A robot's turret must turn 2° past ±180° before it meets its end stop. A moving piece in the base makes this possible: the turret's nose pushes it along a trough onto a buffer at either end. Design that piece.

Heights are from the trough's floor, radii from the turning axis, lengths from the trough's middle.

- Trough: radius 284 to 395, 70 deep, ±213 long.
- Cover plate: over radius 369 to 430, underside at 50.
- Buffers: 70 wide about radius 325, 70 high, faces at ±93. They crush by 60.
- Nose: 60 wide, radius 250 to 366, underside at 76.
- Other turret parts sweep at 78 and up inside radius 307, and at 104 and up elsewhere.

A crash brings 150 kN from nose to buffer. Grease and weld dust get in, and nobody will clean it. Quantity: 150 a year.

The nose pushes high and the buffer pushes back low, so the piece must carry 150 kN and also resist tipping. It has three tiers: a rail under the cover plate, a block that meets the buffers, and a finger that meets the nose.

The finger rises to 98, which gives 22 mm of contact with the nose and clears the parts above by 6. It starts at radius 312, clear of the inner sweep. It is 55 × 50 in section. The force acts 17 above its root: 150,000 × 17 / 22,900 mm³ = 111 N/mm².

The block is 50 long, so it travels 68 to either buffer. The rail is 160 long and 48 high, with 2 of play under the plate. Its ends pass beside the buffers and still have 5 left when a buffer is crushed. I estimate 340 N/mm² in the rail, so the steel is quenched and tempered 42CrMo4, with 12 mm fillets where rail meets block.

It is milled from one block, which avoids a joint in the load path, then blackened.

CAD program (FreeCAD, mm):

```python
"""Stop slider. A rail, on it the block that meets the buffers, and on that the finger. At 150 kN the finger bears 110 N/mm2 and the rail 340.
It is built up from the trough's floor at z = 0, with the turning axis at x = 0 and radii along -x. FINGER_TOP, BOX_TOP, SLIDER_Z and KEEPER_Z count from the robot's floor, 220 lower."""

import math
import FreeCAD as App
import Part
from FreeCAD import Vector

SIDES = (-1, 1)


def polar(r, angle):
    return Vector(r * math.cos(math.radians(angle)), r * math.sin(math.radians(angle)), 0)


def oblong(x0, x1, y0, y1, r):
    return [(x1 - r, y1 - r, r), (x0 + r, y1 - r, r), (x0 + r, y0 + r, r), (x1 - r, y0 + r, r)]


BLOCK_H = 70
BOX_TOP = 290
FINGER_X, FINGER_TOP, SLIDER_HALF, SLIDER_FRONT, SLIDER_FILLET = (-367, -312), 318, 25, -285, 12
RAIL_X, RAIL_HALF, SLIDER_PLAY = (-394, FINGER_X[0]), 80, 2  # the rail, under the cover plate (KEEPER), stops the slider from tipping
SLIDER_Z = BOX_TOP - BLOCK_H
KEEPER_T = 20
KEEPER_Z = BOX_TOP - KEEPER_T


def belt(circles):
    """The face inside a line drawn anticlockwise round circles (x, y, r): r = 0 is a corner, r < 0 a hollow."""
    circles = [(Vector(x, y, 0), r) for x, y, r in circles]
    normals = []
    for (a, ra), (b, rb) in zip(circles, circles[1:] + circles[:1]):
        normals.append(math.degrees(math.atan2((b - a).y, (b - a).x) - math.acos((ra - rb) / (b - a).Length)))
    edges = []
    for k, (centre, r) in enumerate(circles):
        arrive, leave = normals[k - 1], normals[k]
        sweep = (leave - arrive) % 360 if r > 0 else -((arrive - leave) % 360)
        if r:
            edges.append(Part.Arc(*(centre + polar(r, arrive + sweep * t) for t in (0, 0.5, 1))).toShape())
        after, r_after = circles[(k + 1) % len(circles)]
        edges.append(Part.LineSegment(centre + polar(r, leave), after + polar(r_after, leave)).toShape())
    return Part.Face(Part.Wire(edges))


SLIDER_TIERS = [  # outline, from the tier below up to that height
    (
        [(RAIL_X[0] + 8, s * (RAIL_HALF - 8), 8) for s in (1, -1)] + [(RAIL_X[1] - 2, 2 - RAIL_HALF, 2), (RAIL_X[1] + SLIDER_FILLET, -SLIDER_HALF - SLIDER_FILLET, -SLIDER_FILLET)]
        + [(SLIDER_FRONT - 3, s * (SLIDER_HALF - 3), 3) for s in SIDES] + [(RAIL_X[1] + SLIDER_FILLET, SLIDER_HALF + SLIDER_FILLET, -SLIDER_FILLET), (RAIL_X[1] - 2, RAIL_HALF - 2, 2)],
        KEEPER_Z - SLIDER_PLAY - SLIDER_Z,
    ),
    (oblong(FINGER_X[0], SLIDER_FRONT, -SLIDER_HALF, SLIDER_HALF, 3), BLOCK_H),
    (oblong(*FINGER_X, -SLIDER_HALF, SLIDER_HALF, 3), FINGER_TOP - SLIDER_Z),
]

tiers = []
z = 0
for outline, height in SLIDER_TIERS:
    tier = belt(outline).extrude(Vector(0, 0, height - z))
    tiers.append(tier.translated(Vector(0, 0, z)))
    z = height

result = tiers[0].multiFuse(tiers[1:]).removeSplitter()
Part.show(result)
```
